This is the moving contact of one pole in a 20 A breaker. It joins two fixed contacts when a spring pushes it forward, and carries 20 A continuously.

Measure from its middle. Contact tips 4 x 4 mm sit on its front face, centred 9.3 mm to either side. A plastic guide straddles it at the middle: the guide is 7.0 mm long in the bridge's direction, and the slot between its legs is 5.36 mm wide. The guide must carry the bridge without letting it slide lengthwise. The spring, 4.8 mm outside, presses on the back at the centre with 3.8 N closed and 5.6 N open.

Ribs in the chamber leave 24.6 mm of length and 9.7 mm of width. Arcs burn at both ends each time it opens under load. Quantity: 900,000 a year.

Carrying 20 A with little heat calls for copper, and a flat part in this number is blanked from strip. I take 1.2 mm ETP copper, 24 mm long and 6.4 mm wide, which leaves 1.2 mm beside each tip.

In the middle the width drops to 5.4 mm over a length of 7.2 mm. The waist is a light press fit in the guide's 5.36 mm slot, and its shoulders stand 0.1 mm clear of the guide's ends, so the bridge can't creep lengthwise. The waist is also the smallest section: 6.5 mm², or 3.1 A/mm².

Brazing the tips softens the copper, so I check bending in the soft state. Half of 3.8 N at 9.3 mm is 18 Nmm, which on the waist gives 14 MPa at most. That is low even for annealed copper. The corners are rounded to 1 mm.

The model, in FreeCAD:

```python
"""Bridge."""

import FreeCAD as App
import Part
from FreeCAD import Vector

BAR_T = 1.2
BRIDGE_WAIST = 2.7
GUIDE_HALF = 3.5


def block(x0, x1, y0, y1, z0, z1):
    """A rectangular pad or pocket."""
    return Part.makeBox(x1 - x0, y1 - y0, z1 - z0, Vector(x0, y0, z0))


bar = block(-3.2, 3.2, -12, 12, 0, BAR_T)
corners = [e for e in bar.Edges if abs(e.CenterOfMass.z - BAR_T / 2) < 0.01]
bar = bar.makeFillet(1, corners)

notch = block(BRIDGE_WAIST, 4, -GUIDE_HALF - 0.1, GUIDE_HALF + 0.1, 0, BAR_T)
notches = [notch, notch.mirror(Vector(0, 0, 0), Vector(1, 0, 0))]

result = bar.cut(notches)
Part.show(result)
```
